The front of a wet bench is closed by two doors that slide past each other by hand. Use one design for both; the second door is hung upside down. Operators must see the wafers through it, and it meets hydrofluoric acid fumes.

- Upper and lower tracks are 770 apart, with grooves 8.6 wide, 10 deep below and 11.5 deep above. The upper track lifts off to let the doors in.
- The opening is 1700 wide. Each door laps its jamb by 10, and the shut doors lap each other by 10.
- Sliding force: at most 30 N; assume friction of 0.3.
- A bow handle with two M6 threads, 117 apart, goes on the outside near the jamb edge.
- At the closing edge, a steel strike is held by an M4 screw that enters 14 deep, 26 below the top. A coded rod, 3.1 × 12, stands in the top edge, 9 from the closing edge, its end 1 below the surface.

24 a year.

The door has to be clear and stand acid fumes, which rules out glass. Tinted clear PVC sheet does both; the model shows only its tint.

Width: (1700 + 2 × 10 + 10) / 2 = 865. Height: 770 + 10 + 10 = 790, which leaves 1.5 free in the upper groove. At 8 mm thick it has 0.6 of play in the grooves and weighs 0.865 × 0.79 × 0.008 × 1400 = 7.7 kg. Sliding takes 7.7 × 9.81 × 0.3 = 23 N.

The sheet is routed with its inner face up, so the handle's two screw seats are countersunk in the same clamping. The heads lie flush and can pass the other door. The handle sits 41 from the edge.

Since one door hangs upside down, the seats for rod and strike are drilled at both the top and the bottom: 3.2 wide and 14 deep for the rod, M4 and 18 deep for the strike. Each door uses its upper pair.

The part in build123d (millimetres):

```python
"""Sliding door. x runs from the jamb edge to the closing edge, y up from mid-height, and z outward from mid-thickness."""

from build123d import *

SILL_Z = 963
HEADER_Z = 1733
DOOR_W = 865
DOOR_T = 8
DOOR_LAP = 10
DOOR_H = HEADER_Z - SILL_Z + 2 * DOOR_LAP
HANDLE_PITCH = 117
HANDLE_EDGE = 41
DOOR_STRIKE_V = DOOR_H / 2 - 26
TAG_D, TAG_L, TAG_U, TAG_SUNK = 3.2, 12, DOOR_W - 9, 1  # the tag is the coded rod: its seat's width, its length, its place from the jamb edge and its depth below the top edge
CLEAR = {3: 3.4, 4: 4.5, 5: 5.5, 6: 6.6, 8: 9}
SUNK_HEAD = 2.24
CUT = Mode.SUBTRACT
LOW = (Align.CENTER, Align.CENTER, Align.MIN)
X, Y, Z = Vector(1, 0, 0), Vector(0, 1, 0), Vector(0, 0, 1)


def rect(u0, u1, v0, v1, r=0, mode=Mode.ADD):
    """A rectangle between limits, in the open sketch."""
    window(((u0 + u1) / 2, (v0 + v1) / 2), (abs(u1 - u0), abs(v1 - v0)), r, mode=mode)


def window(at, size, r=0, grow=0, mode=CUT):
    """A rectangle about a middle, grown all round, in the open sketch."""
    with Locations(at):
        if r:
            RectangleRounded(size[0] + 2 * grow, size[1] + 2 * grow, r, mode=mode)
        else:
            Rectangle(size[0] + 2 * grow, size[1] + 2 * grow, mode=mode)


def drill(d, depth, way, points, mode=CUT):
    """Holes from the points along any direction; pins with Mode.ADD."""
    with Locations(*[Plane(origin=p, z_dir=way) for p in points]):
        Cylinder(d / 2, depth, align=LOW, mode=mode)


def countersink(m, depth, way, points):
    """Seats for ISO 10642 screws."""
    drill(CLEAR[m], depth, way, points)
    with Locations(*[Plane(origin=p, z_dir=way) for p in points]):
        Cone(SUNK_HEAD * m / 2, m / 2, (SUNK_HEAD - 1) * m / 2, align=LOW, mode=CUT)


with BuildPart() as p:
    with BuildSketch():
        rect(0, DOOR_W, -DOOR_H / 2, DOOR_H / 2, 4)
    extrude(amount=DOOR_T / 2, both=True)
    countersink(6, DOOR_T, Z, [(HANDLE_EDGE, s * HANDLE_PITCH / 2, -DOOR_T / 2) for s in (-1, 1)])
    for s in (-1, 1):  # tag and strike take the upper seats
        drill(TAG_D, TAG_L + 2 * TAG_SUNK, -Y * s, [(TAG_U, s * DOOR_H / 2, 0)])
        drill(4, 18, -X, [(DOOR_W, s * DOOR_STRIKE_V, 0)])

result = p.part
```
